- Part: the right-hand side cover of a toy robot's shoulder. It turns with the arm.
- Datum: the arm's axis, where it meets the outer face of the shoulder bracket.
- The bracket's face is flat and runs from 35 mm ahead of the axis to 11 mm behind it.
- Two pins, 4.8 mm across, stand out of the bracket 25 and 17 mm ahead of the axis, 16 mm below it. Each has a collar 5.9 mm wide and 1.4 mm thick, half of it on this side, and a barb that opens behind 7.0 mm of wall.
- Keep within 32 mm below the axis: a connector of the forearm lies there.
- No working load; knocks and a child's grip. It must pull off by hand.
- Indoor. Yearly need: 40,000.

Two pins close together at one end hold a cover that reaches 29 mm past them, so it needs a stiff edge more than a thick face. I mould it in ABS as a shallow tray: a 1.8 mm face with a 1.5 mm rim all round, 7.8 mm deep, the rim standing towards the bracket. The outline follows the bracket and ends 28 mm below the axis, clear of the forearm.

Both pins enter one long boss that runs the full depth to the bracket, with counterbores at both ends for collar and barb. The outside is sunk 1.2 mm round the pins; there the face is backed by an extra pad, so 1.6 mm remains.

Three shallow facets, 0.6 mm deep with sloping edges, break up the large face. A small cross-shaped rib stands at the axis. Everything draws in one direction, so the tool is two plates parted at the rim, without slides.

CAD program (FreeCAD, mm):

```python
"""Cheek right: x ahead, y up, z outward. The origin is on the arm's axis at half the cover's depth, 4.1 mm out from the bracket's face."""

import FreeCAD as App
import Part
from FreeCAD import Vector
import math

HOLE = 4.9
SINK_D, SINK = 6.2, 0.8  # counterbore that takes a pin's collar or barb
WIDE, THICK = 7.4, 7.8  # the boss's width, the cover's depth
HALF = THICK / 2
DRAFT = 0.6
Z = Vector(0, 0, 1)


def narrowing(start, end, draft=DRAFT):
    return abs(end - start) * math.tan(math.radians(draft))


def inset(corners, d):
    """The corners of a convex counter-clockwise polygon, with its sides moved in by d."""
    points = [Vector(c[0], c[1], 0) for c in corners]
    moved = []
    for i, p in enumerate(points):
        a = (p - points[i - 1]).normalize()
        b = (points[(i + 1) % len(points)] - p).normalize()
        moved.append(p + Vector(-a.y - b.y, a.x + b.x, 0) * (d / (1 + a.dot(b))))
    return moved


def ring(centres, r, z):
    """A closed wire at height z that runs counter-clockwise round the centres, r away from them."""
    points = [Vector(c[0], c[1], z) for c in centres]
    if r == 0:
        return Part.makePolygon(points + [points[0]])
    arcs = []
    for i, p in enumerate(points):
        a = p - points[i - 1]
        b = points[(i + 1) % len(points)] - p
        heading = math.atan2(a.y, a.x)
        turn = (math.atan2(b.y, b.x) - heading) % (2 * math.pi)
        first = heading - math.pi / 2
        arcs.append(Part.Arc(Part.Circle(p, Z, r), first, first + turn))
    edges = []
    for i, arc in enumerate(arcs):
        following = arcs[(i + 1) % len(arcs)]
        edges.append(arc.toShape())
        edges.append(Part.LineSegment(arc.EndPoint, following.StartPoint).toShape())
    return Part.Wire(edges)


def prism(corners, start, end, r=0, draft=DRAFT):
    """A polygon with corner radius r from start to end, narrowing toward end by the draft."""
    d = narrowing(start, end, draft)
    if r:
        centres = inset(corners, r)
        wires = [ring(centres, r, start), ring(centres, r - d, end)]
    else:
        wires = [ring(corners, 0, start), ring(inset(corners, d), 0, end)]
    return Part.makeLoft(wires, True, True)


def bar(run, start, end, wide=WIDE, draft=DRAFT):
    """A round-ended bar from the run's first point to its last, narrowing toward end by the draft."""
    d = narrowing(start, end, draft)
    return Part.makeLoft([ring(run, wide / 2, start), ring(run, wide / 2 - d, end)], True, True)


def disc(d, centre, start, end):
    """A round boss, d across at start, narrowing toward end by the draft."""
    way = math.copysign(1, end - start)
    return Part.makeCone(d / 2, d / 2 - narrowing(start, end), abs(end - start), Vector(centre[0], centre[1], start), Z * way)


def cross(arm, start, end, d=HOLE):
    """A cross with rounded ends, d across, its arms as wide as arm; its top 0.05 mm is a full disc."""
    post = disc(d, (0, 0), start, end)
    r = narrowing(start, end)
    low, high = arm / 2 - r, d / 2 + 0.55
    notch = prism([(low, low), (high, low), (high, high), (low, high)], end, start - 0.05, r=r)
    for turn in (0, 90, 180, 270):
        post = post.cut(notch.rotated(Vector(0, 0, 0), Z, turn))
    return post


def core(d, centre, start, end):
    """A round core from start to end, where it is d across; it widens toward start by the draft."""
    way = math.copysign(1, end - start)
    return Part.makeCone(d / 2 + narrowing(start, end), d / 2, abs(end - start), Vector(centre[0], centre[1], start), Z * way)


def pin_holes(piece, centres, half=HALF):
    """Holes for the kit's pins, along z and counterbored at both ends."""
    for centre in centres:
        for way in (-1, 1):
            # A hole cored from both halves of the mould.
            piece = piece.cut(core(HOLE, centre, way * (half + 0.2), 0))
        for way in (1, -1):
            piece = piece.cut(core(SINK_D, centre, way * (half + 0.3), way * (half - SINK)))
    return piece


CHEEK_PINS = [(-25, -16), (-17, -16)]
CHEEK_OUTLINE = [(-35, -28), (-6, -28), (12, -11), (12, 12), (-10, 12), (-35, -12)]
CHEEK_ROOM = [(-33.5, -26.5), (-6.6, -26.5), (10.5, -10.4), (10.5, 10.5), (-9.4, 10.5), (-33.5, -12.6)]
CHEEK_FACETS = [
    [(-38, -8), (-21, -8), (-11.5, 3), (-11.5, 15), (-38, 15)],
    [(15, -31), (15, -8), (3, -8), (-6.5, -19.5), (-6.5, -31)],
    [(-12.5, -29), (-15, -24.4), (-29.5, -24.4), (-31, -29)],
]


def cheek():
    """The left-hand cover about the arm's axis: x to the rear, y up, z outward. It is mirrored below for the right."""
    piece = prism(CHEEK_OUTLINE, -HALF, HALF, r=2)
    piece = piece.cut(prism(CHEEK_ROOM, -HALF, HALF - 1.8, r=0.8))
    piece = piece.fuse(bar(CHEEK_PINS, HALF - 1.7, HALF - 2.8, wide=14.4))
    for facet in CHEEK_FACETS:
        piece = piece.cut(prism(facet, HALF, HALF - 0.6, draft=20))
    piece = piece.cut(bar(CHEEK_PINS, HALF, HALF - 1.2, wide=12, draft=20))
    piece = piece.fuse(bar(CHEEK_PINS, HALF - 2, -HALF))
    piece = piece.fuse(cross(1.1, HALF - 1.7, -HALF))  # has work only on the left-hand cover, where it keeps a stub axle in place
    for centre in CHEEK_PINS:
        piece = piece.fuse(disc(WIDE, centre, HALF - 2, HALF - 0.4))
    return pin_holes(piece, CHEEK_PINS).removeSplitter()


result = cheek().mirror(Vector(0, 0, 0), Vector(1, 0, 0))
Part.show(result)
```
